Each of two small servo motors in a robot's forearm drives a belt, and its mount has to allow the belt to be tensioned. Both take the same mount: 3,000 a year.

Origin: the motor's axis; u is the direction of adjustment, v is square to it. The motor's face is 40 mm square, with a spigot 30 mm across and 2.5 mm high, and four M4 threads on a 46 mm circle at 45 degrees. The forearm has M4 threads at (−14, 33), (20, 33) and (32, −10), in a milled recess from u −27.5 to 43.5 and v −23.5 to 41.5, with 5 mm corners. The motor hangs inward; the pulley is outside.

Provide at least 1.5 mm of travel each way. The belt pulls with up to 210 N. The room is dry and closed.

A flat plate between motor and forearm does the whole job, so it is laser-cut in one pass from 3 mm DC01, tumbled and zinc-plated. No machining follows. The thickness takes the 2.5 mm spigot without letting it stand out.

The outline is 64 × 62 mm. In the recess that leaves 3.5 mm at each end along u, more than the travel needs, and 1.5 mm at each side.

A 30.2 mm hole centres the motor, and four 4.5 mm holes take its screws. Three slots of 8 × 4.6 mm lie over the forearm's threads. An M4 screw can move 2 mm each way in them, which meets the 1.5 mm asked.

Friction holds the setting: three M4 screws at about 3 kN each, with a coefficient of 0.15, resist 1.35 kN against the belt's 210 N.

CAD program (OpenSCAD, mm):

```openscad
// Wrist motor plate.

$fn = 96;

CLEAR_4 = 4.5;
MOTOR_PCD = 46;
MOTOR_SPIGOT = 30;
CORNERS = [45, 135, 225, 315];
SLIDE_T = 3;
SLIDE_SLOTS = [[-14, 33], [20, 33], [32, -10]];  // wrist motor plate: toward the other motor, downward
eps = 0.01;

module rect(u0, u1, v0, v1, r) {
    translate([u0 + r, v0 + r])
        offset(r = r)
            square([u1 - u0 - 2 * r, v1 - v0 - 2 * r]);
}

difference() {
    linear_extrude(SLIDE_T)
        rect(-24, 40, -22, 40, 4);

    translate([0, 0, -eps])
        linear_extrude(SLIDE_T + 2 * eps) {
            circle(d = MOTOR_SPIGOT + 0.2);

            for (a = CORNERS)
                rotate(a)
                    translate([MOTOR_PCD / 2, 0])
                        circle(d = CLEAR_4);

            for (s = SLIDE_SLOTS)
                translate(s)
                    rect(-4, 4, -2.3, 2.3, 2.25);
        }
}
```
